Please design the body of a tilting camera head for a throwable robot. Datum: the tilt axis, at the head's mid-width.

It swings ±90° between two cheeks, 12.5 mm to each side, with a wall 19.7 mm behind the axis that meets them in 4.2 mm radii. Trunnions with 6.98 mm spigots carry it and reach in to 7.7 mm from mid-width; the right one turns it with up to 0.3 N m. Five 0.6 mm leads come through the left one: three to the camera's back, and two on under the camera to the emitter board.

The camera is 14 × 14 × 10 mm, with its front 9 mm ahead of the axis. An emitter board of 14.4 × 22.6 × 1 mm lies before it. Both have corners of 2.6 mm radius. The window's back is at 11.4 mm, over a gasket squeezed to 0.8 mm, with two M1.6 screws 9.6 mm to each side.

A fixed 4 mm post, 16.2 mm behind the axis, reaches in from the right cheek to 10.5 mm from mid-width. Use it as a stop at 93°. IP65; 300 a year.

A drum suits something that turns in a slot: with a 17 mm radius it keeps 2.7 mm from the rear wall at every angle. It is 24 mm wide, which leaves 0.5 mm at each cheek. The tightest place is the slot's left rear corner, where the rim clears the radius by 4.2 - √(3.7² + 1.5²) = 0.2 mm. At 300 a year I mill it from 6061-T6 bar and anodise it.

The front is cut flat at 11.4 mm, where two lands carry the window. Between them a 0.8 mm recess takes the gasket. Behind it come stepped pockets for board, camera and leads, all open to the front, so one cutter direction makes them and the camera can be changed from there.

Both 7 mm trunnion seats are reamed in line. M2.5 set screws from below clamp the spigots. The seats open into the camera's pocket, so for IP65 anaerobic compound seals the spigots and the screws' threads.

An arc rebate in the rim of the right side, 3.4 mm wide and 2 mm deep, clears the post and ends at ±93°. At the stop, 0.3 N m makes 0.3/0.0162 = 19 N.

The model, in OpenSCAD:

```openscad
// Head housing.

$fn = 96;
eps = 0.05;

SIDES = [-1, 1];
PITCH_M1_6 = 0.35;
PITCH_M2_5 = 0.45;
RUN_OUT = 2;  // pitches of core hole under a blind thread
GAP = 0.8;  // gaskets, squeezed

HEAD_WIDTH = 24;
HEAD_R = 17;
HEAD_FACE = 10.6;
TILT_STOP = 93;
STOP_DEPTH = 2;
STOP_PLAY = 0.6;
BEZEL_SCREW_X = 9.6;
HEAD_POCKET = [14.6, 22.8];
HEAD_CORNER = 2.6;
HEAD_BOARD_DEPTH = 9;
LEAD_CHANNEL = 6.4;
CAMERA_SIZE = [14, 14, 10];
LEAD_ROOM = 4;
SPIGOT_D = 7;
MODULE = 0.4;
WHEEL_TEETH = 40;
IDLER_TEETH = 41;
POST_D = 4;

function polar(r, angle) = [r * cos(angle), r * sin(angle)];

// A rounded rectangle, centred.
module panel(size, radius) {
    offset(r = radius)
        square([size[0] - 2 * radius, size[1] - 2 * radius], center = true);
}

// Sinks an outline from depth y = -front back into the head.
module sink(front, depth) {
    translate([0, depth - front, 0])
        rotate([90, 0, 0])
            linear_extrude(depth + eps)
                children();
}

// A hole along +z; with a pitch, a tapped one with its core hole.
module drill(d, depth, pitch = 0) {
    translate([0, 0, -eps]) {
        cylinder(d = d, h = depth + eps);
        if (pitch > 0)
            cylinder(d = d - pitch, h = depth + RUN_OUT * pitch + eps);
    }
}

module head_holes() {
    // trunnions
    translate([-HEAD_WIDTH / 2, 0, 0])
        rotate([0, 90, 0])
            drill(SPIGOT_D, HEAD_WIDTH + 1);

    for (s = SIDES) {
        // bezel screws
        translate([s * BEZEL_SCREW_X, -HEAD_FACE - GAP, 0])
            rotate([-90, 0, 0])
                drill(1.6, 4, PITCH_M1_6);
        // key ways
        translate([s * BEZEL_SCREW_X, 0, -HEAD_R])
            drill(2.7, 8);
        // set screws
        translate([s * BEZEL_SCREW_X, 0, 8 - HEAD_R])
            drill(2.5, 6, PITCH_M2_5);
    }
}

module board_pocket() {
    sink(HEAD_FACE, HEAD_FACE - HEAD_BOARD_DEPTH)
        panel(HEAD_POCKET, HEAD_CORNER);
}

module camera_pocket() {
    sink(HEAD_BOARD_DEPTH, CAMERA_SIZE[2])
        panel([CAMERA_SIZE[0] + 0.2, CAMERA_SIZE[1] + 0.2], HEAD_CORNER);
}

// Under the camera and across its back, to the hollow trunnion.
module lead_channels() {
    sink(HEAD_BOARD_DEPTH, CAMERA_SIZE[2] + LEAD_ROOM) {
        panel([CAMERA_SIZE[0] + 0.2, SPIGOT_D + 1], HEAD_CORNER);
        translate([0, -HEAD_POCKET[1] / 4])
            panel([LEAD_CHANNEL, HEAD_POCKET[1] / 2], HEAD_CORNER);
    }
}

// Between two lands on which the window bears.
module head_gasket_seat() {
    sink(HEAD_FACE + GAP, GAP)
        panel([2 * BEZEL_SCREW_X, 2 * HEAD_R], HEAD_CORNER);
}

// The arc in which the end of the gear post runs.
module stop_rebate() {
    reach = MODULE * (WHEEL_TEETH + IDLER_TEETH) / 2;
    end = TILT_STOP - STOP_PLAY / reach * 180 / PI;
    r = POST_D / 2 + STOP_PLAY;
    n = 96;
    m = 48;

    translate([HEAD_WIDTH / 2 - STOP_DEPTH, 0, 0])
        rotate([90, 0, 90])
            linear_extrude(STOP_DEPTH + eps)
                polygon(concat(
                    [for (i = [1 : n - 1]) polar(reach + r, -end + 2 * end * i / n)],
                    [for (i = [0 : m]) polar(reach, end) + polar(r, end + 180 * i / m)],
                    [for (i = [1 : n - 1]) polar(reach - r, end - 2 * end * i / n)],
                    [for (i = [0 : m]) polar(reach, -end) + polar(r, 180 - end + 180 * i / m)]
                ));
}

module head_blank() {
    rotate([90, 0, 90])
        linear_extrude(HEAD_WIDTH, center = true)
            difference() {
                circle(HEAD_R, $fn = 192);
                translate([-HEAD_FACE - GAP - HEAD_R, -HEAD_R])
                    square([HEAD_R, 2 * HEAD_R]);
            }
}

difference() {
    head_blank();
    head_gasket_seat();
    board_pocket();
    camera_pocket();
    lead_channels();
    stop_rebate();
    head_holes();
}
```
